A rubber-covered roller is pressed up against a heated one with 20.9 kN, and this standing axle carries it on two 6208 bearings (40 × 80 × 18 mm) between two swinging arms. Measured from the middle, each bearing lies from 267 to 285 mm, a loose spacer ring from 285 to 292 mm and an arm with a 40 mm bore from 292 to 312 mm; an 8 mm end washer with an M12 × 30 mm screw must clamp arm, spacer and inner ring together. The roller's hubs leave a 70 mm bore round the axle, the bearings are replaced as wearing parts, and 120 axles a year are needed.

The axle stands still while the roller turns, so the bearings' inner rings needn't be pressed on. Their seats are ground to 39.99 mm, and worn bearings slide off.

Each arm carries 10.45 kN, 26 mm from the bearing's middle: 272 N m. In the 40 mm seat that gives 272,000 / 6,283 = 43 MPa, which C45 takes without hardening.

Between the bearings the axle is 48 mm thick. This makes the shoulders for the inner rings, and keeps the bearings from tilting: 272,000 × 552 / (2 × 210,000 × 260,600) = 0.0014 rad, about 5 minutes of arc. At 40 mm throughout it would be nearly 10, about the limit for deep-groove bearings.

The ends are 39.95 mm, to slide into spacers and arms. They stop at 311 mm, 1 mm inside the arms' outer faces, so the washers press on the arms and not on the axle. The M12 threads are 30 mm deep; the screws use 21 mm.

The part in CadQuery (millimetres):

```python
"""Pressure axle."""

import cadquery as cq

RUN = 0.05
SLIP = 0.01  # off a standing or lightly loaded axle under a bearing whose outer ring is pressed in (g6)
PRESSURE_FACE = 570
RAM_Y = 302
NIP_ARM_T = 20

shoulder, end = PRESSURE_FACE / 2 - 18, RAM_Y + NIP_ARM_T / 2 - 1

axle = (
    cq.Workplane("XY")
    .cylinder(2 * end, (40 - RUN) / 2)
    .faces("<Z or >Z")
    .edges()
    .chamfer(1)
    .union(cq.Workplane("XY").cylinder(PRESSURE_FACE, (40 - SLIP) / 2))  # shaft seats 6208
    .union(cq.Workplane("XY").cylinder(2 * shoulder, 48 / 2))
)
for side in ("<Z", ">Z"):
    axle = axle.faces(side).workplane().hole(12, 30)

result = axle
```
